Hoses reach a robot's tool through a jointed carrier, whose end must be held beside the tool flange. An arm is needed between two steel pieces, joined to them for good. Measured outward from the flange's axis, a 10 mm plate offers a flat tongue up to 172 mm; the flange itself ends at 80 mm. A fork for the carrier's clamp has a flat back from 223 to 285 mm, 30 mm behind the tongue's rear face. The carrier pulls at 254 mm with about 590 N, from any side, 141 mm behind the tongue. Output is 2,000 a year.

The gap between tongue and fork sets the arm's thickness at 30 mm, and a pull from any side asks for a section that resists bending and twisting alike. A round tube of 30 × 3 mm does both.

From the tongue's end to the carrier is 82 mm, so the pull bends the tube with 48 N·m: 48,000 / 1,565 mm³ = 31 MPa. A pull along the tube bends it more, with 590 × 0.126 = 74 N·m, or 47 MPa. A sideways pull also twists it, with 590 × 0.126 = 74 N·m, or 24 MPa in shear. S235 carries that easily and welds well.

The tube is 270 mm long. Starting 16 mm outside the flange, it lies along 76 mm of the tongue, which gives room for long welds, and runs past the whole flat of the fork. Its ends are sawn square, and nothing else is machined. Paint follows after welding.

The part in build123d (millimetres):

```python
"""Bracket tube. z runs outward along it from its inner end, which lies 96 mm from the flange's axis."""

from build123d import *

def point(place, *xyz):
    return (place * Pos(*xyz)).position


def heading(place, way=(0, 0, 1)):
    return point(place, *way) - place.position


HERE = Location()


def outline(points):
    """A polygon; a third number rounds that corner."""
    with BuildSketch(mode=Mode.PRIVATE) as sketch:
        Polygon(*[p[:2] for p in points], align=None)
        for x, y, radius in (p for p in points if len(p) == 3):
            fillet(sketch.vertices().sort_by_distance((x, y, 0))[0], radius)
    return sketch.sketch


def oblong(x0, x1, y0, y1, *radius):
    return [(x0, y0, *radius), (x1, y0, *radius), (x1, y1, *radius), (x0, y1, *radius)]


def turned(profile, place=HERE, mode=Mode.ADD):
    """Revolves a half section of (radius, height) about the place's z."""
    return revolve(place * Plane.XZ.location * outline(profile), Axis(place.position, heading(place)), mode=mode)


STUB_D = 30
STUB_WALL = 3
STUB_L = 270
profile = oblong(STUB_D / 2 - STUB_WALL, STUB_D / 2, 0, STUB_L)

with BuildPart() as piece:
    turned(profile)

result = piece.part
```
